Four people must be able to lift and steady a 105 kg outdoor switch by hand, each with one gloved hand, and for this we need 3,200 handles a year. Each handle stands on a long upper edge of the stainless tank, which is rounded to 55 mm radius in a 4 mm wall; its feet lie on a line along that edge where the surface faces 42° above horizontal, and its middle is 84 or 700 mm behind the tank's front rim. An even lift puts 258 N on each handle, but if the tank rocks, two of them carry everything, 515 N each, straight up.

A plain bow of 8 mm 304 rod needs only two bends, has no edges to cut a glove, and welds to the stainless tank. It stands square to the rounded edge, so both ends can be cut straight: across 8 mm, a 55 mm radius falls away by only 0.15 mm, which the weld fills.

The legs are 110 mm apart and the bar's axis is 45 mm above the feet. That leaves an opening 102 mm long and 41 mm high for a glove.

The worst case is 515 N upward on a handle that leans 42° above horizontal. The part across the legs is 515 x cos 42° = 383 N. At the feet each leg sees 383 x 45 / 2 = 8,600 N mm, or 171 MPa in 8 mm rod. With the pull along the legs it stays below the steel's proof stress of about 210 MPa. In 6 mm rod it would be about 405 MPa, and the handle would fold. The bends have a radius of 12 mm at the rod's axis.

CAD program (CadQuery, mm):

```python
"""Carrying handle, drawn upright.

The origin is midway between the feet; x runs along the tank's edge, and z along the legs, which lean 42 degrees above horizontal on the tank.
"""

import cadquery as cq

HANDLE_D = 8
HANDLE_L = 110
HANDLE_H = 45
HANDLE_R = 12


def handle_line():
    return (
        cq.Workplane("XZ")
        .moveTo(-HANDLE_L / 2, 0)
        .lineTo(-HANDLE_L / 2, HANDLE_H - HANDLE_R)
        .tangentArcPoint((-HANDLE_L / 2 + HANDLE_R, HANDLE_H), relative=False)
        .lineTo(HANDLE_L / 2 - HANDLE_R, HANDLE_H)
        .tangentArcPoint((HANDLE_L / 2, HANDLE_H - HANDLE_R), relative=False)
        .lineTo(HANDLE_L / 2, 0)
        .wire()
    )


d = HANDLE_D
line = handle_line()

rod = cq.Workplane("XY", origin=(-HANDLE_L / 2, 0, 0)).circle(d / 2).sweep(line)

result = rod
```
